A hydraulic barrel lies across a forging manipulator and must push the peel above it sideways through a spherical bearing. This piece joins bearing and barrel. Datum: the bearing's centre.
- Bearing: outer ring 290 mm in diameter and 100 mm wide, its axis along the track; it must be pressed in and held.
- Barrel: 280 mm outside, its axis level, across the track and 300 mm below the datum.
- Two bands, each 60 mm thick, are welded round the barrel, centred 150 mm to each side. Their flat tops lie 120 mm below the datum.
- Force: up to 704 kN either way along the barrel.
- The peel's tube passes 222 mm from the datum.
- Three a year.

The force acts 300 mm above the barrel's axis, so it tips the eye as well as pushing it. I flame-cut one plate of S355, 100 mm thick to match the bearing's ring, and give it two levels to stand on.

The foot, 234 mm wide, reaches down between the bands to the barrel, with 3 mm clear at each band. Shoulders 390 mm wide rest on the bands' flat tops. At the shoulders the tipping moment is 704 × 0.12 = 84 kN m. The bands, 300 mm apart between centres, take it as 84 / 0.3 = 280 kN on each top, which gives only 47 MPa on 60 × 100 mm. The bands spread it along the barrel, so it does not dent a pressurised wall.

Round the bearing the eye has a radius of 195 mm. Fifty millimetres of steel remain on each side of the bore, or 70 MPa under the full force, and 27 mm stay free to the peel's tube. The bore is finished to 289.92 mm after welding, so that it is true when the bearing is pressed in.

CAD program (FreeCAD, mm):

```python
"""Slew eye. It stands on the tube and on its two bands"""

import FreeCAD as App
import Part
from FreeCAD import Vector

SHRINK = 0.08
CORNER_GAP = 3  # keeps an edge out of the round that the torch leaves in an inside corner
SLEW_AT = Vector(3040, 840, 0)
SLEW_TUBE_D = 280
SLIDER, SLIDER_R, BAND_T, BAND_R, BAND_SPAN = Vector(-700, SLEW_AT.x, 1140), 195, 60, 180, 300
EYE_RISE = SLIDER.z - SLEW_AT.y
SLEW_BEARING = (180, 290, 100, 250, 155)

half, foot, shoulder = (BAND_SPAN - BAND_T) / 2 - CORNER_GAP, SLEW_TUBE_D / 2 - EYE_RISE, BAND_R - EYE_RISE
width = SLEW_BEARING[2]
z = -width / 2

# The corners of the right half, going up, and those of the left half, going down
right = [Vector(half, foot, z), Vector(half, shoulder, z), Vector(SLIDER_R, shoulder, z), Vector(SLIDER_R, 0, z)]
left = [Vector(-c.x, c.y, z) for c in reversed(right)]

sides = Part.makePolygon(left + right)
crown = Part.Arc(right[-1], Vector(0, SLIDER_R, z), left[0]).toShape()
eye = Part.Face(Part.Wire(sides.Edges + [crown])).extrude(Vector(0, 0, width))
bore = Part.makeCylinder((SLEW_BEARING[1] - SHRINK) / 2, width + 2, Vector(0, 0, z - 1))

result = eye.cut(bore)
Part.show(result)
```
